- Carries one finger of a two-finger gripper along x, for 6 mm.
- Datum: gripper axis, x = y = 0; fingertips, z = 0. Jaw drawn open.
- Crossed rollers, 3 mm, run along x in rows at y = 0 and y = -8.1, each at z = 50.3 and 57.3.
- Fixed rail's face: y = -8.4. An identical jaw, turned by 180° about z, lies across y = 0; its finger mount passes below z = 46.9.
- Stops: x = ±20.
- Finger: seats at x = -20; M5 at y = 0, z = 41.3; 2.4 mm pegs at (y, z) = (5, 44.05) and (-5, 38.55).
- Toothed rack, 25.6 mm long: centre x = -3, underside z = 60.5, back y = -6.8; M2 screws at x = 7.4 and -13.4, y = -4.05.
- Switch target: M2 along x at y = -4.05, z = 53.8; in the end at x = 14 on this jaw, in the finger's end on the other, so both ends are tapped.
- Load: 70 N along x at z = 9, at worst 157 N.
- 3,000 a year.

Stops 40 mm apart and 6 mm of stroke leave a jaw 34 mm long. The finger must stand at y = 0 while the body lies on one side of it, so a lug 6 mm thick reaches under the other jaw, with a 0.3 mm gap. It joins the body over only 7.75 mm. Under 157 N, bending there is 157 × 38.2 / 46.5 = 129 MPa.

Rollers need hard tracks, so the steel is 16MnCr5. It is milled from four sides, drilled, case-hardened to 60 HRC at the raceways with the threads plugged, and then ground. Each 90° groove has a narrow relief at its root. Between opposite grooves a 3.8 mm web remains, and the M2 target threads lie between the tiers.

On top, a pocket 1 mm deep locates the rack. Its back shoulder sets the tooth mesh, so the screws only clamp. A thin lip along the lower edge narrows the seam to the other jaw to 0.1 mm and keeps dirt off the middle rollers.

CAD program (CadQuery, mm):

```python
"""Base jaw. The left jaw, which lies in front; its lug reaches under the other jaw."""

import math
import cadquery as cq

CORE_HALF = (20, 13)
STROKE = 6
JAW_Y, JAW_Z, JAW_STEP, JAW_LIP = (0.3, 7.8), (47.2, 60.5), 1, (0.05, 0.4)  # the lips close the seam between the jaws
LUG_X, LUG_Z, LUG_HOLE_Z, LUG_PIN, LUG_PIN_D, LUG_GAP, LUG_ROOT_R = 14, 35.7, 41.3, (5, 2.75), 2.5, 0.3, 0.5
ROLLER_D = 3
TIERS_Z = (50.3, 57.3)
RELIEF_W, RELIEF_DEPTH = 0.5, 2.15  # at the root of each raceway, from the row's middle
RAIL_Y = (8.4, 11.6)
RACK_HALF = 12.8
RACK_SCREW_X = 10.4
RACK_BACK_Y = 6.8
RACK_CORNER_R = 2.1
LEAD_IN = 0.3
RACK_THREAD = 3.1
TARGET_THREAD = 9.7
TAP_DRILL = {2: 1.6, 2.5: 2.05, 3: 2.5, 4: 3.3, 5: 4.2}
FAR = 70  # beyond every piece
SIDES = (-1, 1)
JAW_MID_Y = sum(JAW_Y) / 2
ROW_Y = (JAW_Y[1] + RAIL_Y[0]) / 2
GUIDE_Z = sum(TIERS_Z) / 2  # of the target threads, midway between the tiers
RACK_X = -STROKE / 2
JAW_END_X = CORE_HALF[0] - STROKE
LUG_PINS = [(s * LUG_PIN[0], LUG_HOLE_Z + s * LUG_PIN[1]) for s in SIDES]  # y, z on the left jaw


def tan(degrees):
    return math.tan(math.radians(degrees))


def tapped(at, way, size, depth):
    """A blind tapped hole: the thread, two pitches of drilled hole beyond it, and the drill's point."""
    r, drilled = TAP_DRILL[size] / 2, depth + 2 * (size - TAP_DRILL[size])
    hole = (
        cq.Workplane("XZ")
        .polyline([(0, 0), (size / 2, 0), (size / 2, depth), (r, depth), (r, drilled), (0, drilled + r * tan(20))])
        .close()
        .revolve(360, (0, 0, 0), (0, 1, 0))
    )
    return hole.val().moved(cq.Plane(origin=at, normal=way).location)


def raceway(y, z, side):
    """A 90 degree groove along x for the roller row at y, with the relief at its root; it opens against side."""
    reach, half = ROLLER_D / math.sqrt(2), RELIEF_W / 2
    profile = [(0, reach), (reach - half, half), (RELIEF_DEPTH, half)]
    points = [(y + side * u, z + v) for u, v in profile + [(u, -v) for u, v in reversed(profile)]]
    return cq.Workplane("YZ").polyline(points).close().extrude(FAR, both=True)


def rack_pocket():
    """The rack's seat on the jaw, open toward the pinion."""
    half = RACK_HALF + 0.02
    return (
        cq.Workplane("XY", origin=(RACK_X, -RACK_BACK_Y, JAW_Z[1]))
        .box(2 * half, RACK_BACK_Y + 7, JAW_STEP, centered=(True, False, False))
        .edges("|Z and <Y")
        .fillet(RACK_CORNER_R - 0.05)
    )


(inner, outer), (low, high), (seam, lip), start = JAW_Y, JAW_Z, JAW_LIP, -CORE_HALF[0]

jaw = (
    cq.Workplane("YZ", origin=(start, 0, 0))
    .polyline([(-outer, low), (-seam, low), (-seam, low + lip), (-inner, low + lip), (-inner, high + JAW_STEP), (-outer, high + JAW_STEP)])
    .close()
    .extrude(JAW_END_X - start)
    .cut(rack_pocket())
)

lug = (
    cq.Workplane("YZ", origin=(start, 0, 0))
    .polyline([(-outer, LUG_Z), (outer, LUG_Z), (outer, low - LUG_GAP), (-seam, low - LUG_GAP), (-seam, low), (-outer, low)])
    .close()
    .moveTo(0, LUG_HOLE_Z)
    .circle(5 / 2)  # M5 for the finger
    .extrude(-start - LUG_X)
)

# the blend at the lug's root
bulge = LUG_ROOT_R * math.sqrt(0.5)
blend = (
    cq.Workplane("XZ", origin=(0, -seam, 0))
    .moveTo(-LUG_X, low - LUG_ROOT_R)
    .lineTo(-LUG_X, low)
    .lineTo(LUG_ROOT_R - LUG_X, low)
    .threePointArc((LUG_ROOT_R - LUG_X - bulge, low - LUG_ROOT_R + bulge), (-LUG_X, low - LUG_ROOT_R))
    .close()
    .extrude(outer - seam)
)

jaw = (
    jaw.union(lug)
    .union(blend)
    .copyWorkplane(cq.Workplane("ZY", origin=(start, 0, 0)))
    .pushPoints([(z, y) for y, z in LUG_PINS])
    .cskHole(LUG_PIN_D, LUG_PIN_D + 2 * LEAD_IN, 90, depth=-start - LUG_X)
)

for z in TIERS_Z:
    jaw = jaw.cut(raceway(0, z, -1)).cut(raceway(-ROW_Y, z, 1))
for s in SIDES:
    jaw = jaw.cut(tapped((RACK_X + s * RACK_SCREW_X, -JAW_MID_Y, high), (0, 0, -1), 2, RACK_THREAD))
for x in (start, JAW_END_X):
    jaw = jaw.cut(tapped((x, -JAW_MID_Y, GUIDE_Z), (-x, 0, 0), 2, TARGET_THREAD))

result = jaw
```
